The ends of a stage's table are open aluminium profile, 60 x 30 mm with 1 mm corners, and need a neat cover that comes off by hand for greasing and for loading nuts.

From the centre of the end face, there are two holes at ±15 mm along the long side: 6.5 mm in diameter, 13 mm deep, with a 7.5 mm groove that starts 9.5 mm in and is 2 mm wide. Their mouths have a 0.3 mm chamfer.

Steel nuts sit in slots behind the lower edge, starting 2.5 mm above it. When tightened they may turn, and a corner can then stand 1.2 mm out of the end face. The cover must not touch them.

Nothing may rise above the table's top face, because fixtures lie flat on it. There is 10 mm of room outwards. Indoor use, hand forces only. Two per stage makes 3,000 a year.

Three thousand a year, with snap fasteners and a hollow back, suits an injection moulding, and ABS is springy enough for the snaps.

The cap is 59.4 x 29.4 mm, so it stays 0.3 mm inside the profile all round and below the table's face. It is 4 mm thick with a 2.5 mm wall, which leaves a hollow 1.5 mm deep for the nut corners that stand out 1.2 mm. The rim is 1.5 mm thick. It ends 1.8 mm above the profile's edge, so it passes at least 0.5 mm under the nuts.

Two split pegs, 6.3 mm across and 11.5 mm long, carry 7.2 mm barbs. Each arm bends 0.4 mm to pass the 6.5 mm hole, because the side edges of its 3.2 mm wide barb meet the hole first. That is a strain of about 0.9%. The barb's 45° back draws the cap home in the groove and lets it go again when pulled. The mould needs slides for the barbs. The walls have 1° of draft.

CAD program (FreeCAD, mm):

```python
"""Carriage cap. z = 0 lies against the carriage; the pegs point down."""

import math
import FreeCAD as App
import Part
from FreeCAD import Vector

CARRIAGE_L = 60
CARRIAGE_H = 30
CARRIAGE_R = 1
CARRIAGE_CELL = 30
PEG_SEAT = 6.5
CATCH_AT = 9.5
CAP_T, CAP_BEVEL, CAP_DRAFT = 4, 0.8, 1
CAP_INSET = 0.3  # keeps them below the table's face
CAP_L, CAP_H = CARRIAGE_L - 2 * CAP_INSET, CARRIAGE_H - 2 * CAP_INSET
CAP_WALL, CAP_ROOT_R, PEG_ROOT_R = 2.5, 0.7, 0.5
CAP_RIM = 1.5  # it passes under the slot nuts, whose corners swing out of the carriage's ends as they are tightened
PEG_D, PEG_W, PEG_SLIT, PEG_L, PEG_TIP, PEG_FOOT = 6.3, 3.2, 3.4, 11.5, 6, 7.6  # split pegs
BARB_D, BARB_LAND = 7.2, 0.3  # its 45 degree back draws the cap home, and lets it go
CORE_Y = (-CARRIAGE_CELL / 2, CARRIAGE_CELL / 2)


def rounded_rectangle(length, width, radius, z):
    """A centred wire with round corners at height z."""
    x, y = length / 2 - radius, width / 2 - radius
    arcs = [Part.makeCircle(radius, Vector(cx, cy, z), Vector(0, 0, 1), start, start + 90)
            for cx, cy, start in ((x, y, 0), (-x, y, 90), (-x, -y, 180), (x, -y, 270))]
    edges = []
    for i, arc in enumerate(arcs):
        following = arcs[(i + 1) % 4]
        edges += [arc, Part.makeLine(arc.Vertexes[-1].Point, following.Vertexes[0].Point)]
    return Part.Wire(edges)


def drafted_block(length, width, height):
    """A block on z = 0 with round corners, that narrows upwards by the draft."""
    inset = height * math.tan(math.radians(CAP_DRAFT))
    bottom = rounded_rectangle(length, width, CARRIAGE_R, 0)
    top = rounded_rectangle(length - 2 * inset, width - 2 * inset, CARRIAGE_R - inset, height)
    return Part.makeLoft([bottom, top], True, True)


def split_peg():
    """Two barbed arms that hang from z = 0, on feet that reach up to the cap's wall."""
    ramp = CATCH_AT - (PEG_SEAT - PEG_D) / 2
    crest = ramp + (BARB_D - PEG_D) / 2

    def at(r, z):
        return Vector(0, r, z)

    def root_arc(z, start, end):
        """Root fillet about a centre at height z, between two angles in degrees."""
        points = []
        for angle in (start, (start + end) / 2, end):
            a = math.radians(angle)
            points.append(at(PEG_D / 2 + PEG_ROOT_R + PEG_ROOT_R * math.cos(a), z + PEG_ROOT_R * math.sin(a)))
        return Part.Arc(*points).toShape(), points[0], points[-1]

    barb_root, barb_start, barb_end = root_arc(-ramp + PEG_ROOT_R * math.tan(math.radians(22.5)), 225, 180)
    foot_root, foot_start, foot_end = root_arc(-PEG_ROOT_R, 180, 90)
    lower = Part.makePolygon([at(0, -PEG_L), at(PEG_TIP / 2, -PEG_L), at(BARB_D / 2, -crest - BARB_LAND),
                              at(BARB_D / 2, -crest), barb_start])
    shank = Part.makeLine(barb_end, foot_start)
    upper = Part.makePolygon([foot_end, at(PEG_FOOT / 2, 0), at(PEG_FOOT / 2, CAP_T - CAP_WALL),
                              at(0, CAP_T - CAP_WALL), at(0, -PEG_L)])
    half = Part.Face(Part.Wire(lower.Edges + [barb_root, shank, foot_root] + upper.Edges))
    peg = half.revolve(Vector(0, 0, 0), Vector(0, 0, 1), 360)
    peg = peg.common(Part.makeBox(2 * PEG_FOOT, PEG_W, 2 * PEG_L, Vector(-PEG_FOOT, -PEG_W / 2, -PEG_L)))
    return peg.cut(Part.makeBox(PEG_SLIT, PEG_FOOT, 2 * PEG_L, Vector(-PEG_SLIT / 2, -PEG_FOOT / 2, -PEG_L)))


floor = CAP_T - CAP_WALL
cap = drafted_block(CAP_L, CAP_H, CAP_T)
cap = cap.makeChamfer(CAP_BEVEL, [e for e in cap.Edges if abs(e.CenterOfMass.z - CAP_T) < 1e-3])
cap = cap.cut(drafted_block(CAP_L - 2 * CAP_RIM, CAP_H - 2 * CAP_RIM, floor))
peg = split_peg()
arms = [arm.translated(Vector(y, 0, 0)) for y in CORE_Y for arm in peg.Solids]
cap = cap.multiFuse(arms).removeSplitter()
cap = cap.makeFillet(CAP_ROOT_R, [e for e in cap.Edges if abs(e.CenterOfMass.z - floor) < 1e-3])

result = cap
Part.show(result)
```
